Design the part that closes the upper end of a 32 mm air cylinder and guides its rod. All heights are from the cylinder's top face.

The cylinder has a 34 mm H8 seat, 4.2 mm deep. The head is bolted flat onto the top face and has a 20 mm socket, 13 mm deep, on the same axis; your part must centre the head on the cylinder. The rod is 9.97 mm, ground and chromed, and slides 28.9 mm at about 145 mm/s. The piston's top comes up to 4.6 mm below the face, and the rod's crosshead comes down to 12.7 mm above it, with a collar under it, 10.2 mm across and 1 mm high.

Air at 7 bar acts from below, without oil. When one jaw touches first, the rod presses sideways with about 380 N. Temperature runs from -5 to 60 °C, and 300 are needed yearly.

Everything here is round and on one axis, so the cover is turned from 6061-T6 and anodised.

A 4 mm flange fills the cylinder's seat and carries an O-ring in a groove 2 mm wide. It needs no screws: the air pushes it up against the head with 0.7 × π/4 × (34² − 10²) = 581 N, and the seat leaves it 0.2 mm of end play.

Above the flange a 19.94 mm pilot, 10.5 mm high, centres the head and stays 2.2 mm below the crosshead and 1.2 mm below its collar. Its length holds a plain bush 10 mm long, pressed into a 12 mm seat. The side load on it is 380 / (10 × 10) = 3.8 MPa.

The rod seal has its groove below the bush, 13.4 mm across and 2.65 mm wide, so the bush works outside the pressure. The metal itself stands clear of the rod at 10.3 mm.

The part in CadQuery (millimetres):

```python
"""Rod cover. z = 0 is the flange's underside, 4 mm below the cylinder's top face."""

import cadquery as cq

LEAD = 0.3  # lead-in of seats and holes
RUN = 0.03  # running and slip clearance, off the shaft or added to the hole
CAP_SEAT, CAP_T = 34, 4  # diameter of the cylinder's seat, and thickness of the flange
PILOT_D = 20
PILOT_H = 10.5
ROD_D, ROD_CLEAR, ROD_BUSH_D, ROD_BUSH_L = 10, 10.3, 12, 10
SEAL_GROOVE_W = 2.65
ROD_GROOVE = 13.4
ROD_GROOVE_Z = 0.95
CAP_D, CAP_GROOVE, CAP_GROOVE_W = CAP_SEAT - RUN, 31.6, 2
CAP_GROOVE_Z = (CAP_T - CAP_GROOVE_W) / 2


def groove(z, width, root, rim):
    """A ring groove between two diameters."""
    return (
        cq.Workplane("XY", origin=(0, 0, z))
        .circle(max(root, rim) / 2)
        .circle(min(root, rim) / 2)
        .extrude(width)
    )


cover = (
    cq.Workplane("XY")
    .circle(CAP_D / 2)
    .extrude(CAP_T)
    .faces(">Z")
    .workplane()
    .circle((PILOT_D - 2 * RUN) / 2)
    .extrude(PILOT_H)
    .faces("<Z or >Z")
    .edges()
    .chamfer(LEAD)
    .cut(groove(CAP_GROOVE_Z, CAP_GROOVE_W, CAP_GROOVE, CAP_SEAT))
    .faces(">Z")
    .workplane(origin=(0, 0, 0))
    .cboreHole(ROD_CLEAR, ROD_BUSH_D, ROD_BUSH_L)
    .faces(">Z")
    .edges(cq.selectors.RadiusNthSelector(0))
    .chamfer(LEAD)
    .cut(groove(ROD_GROOVE_Z, SEAL_GROOVE_W, ROD_GROOVE, ROD_D))
)

result = cover
```
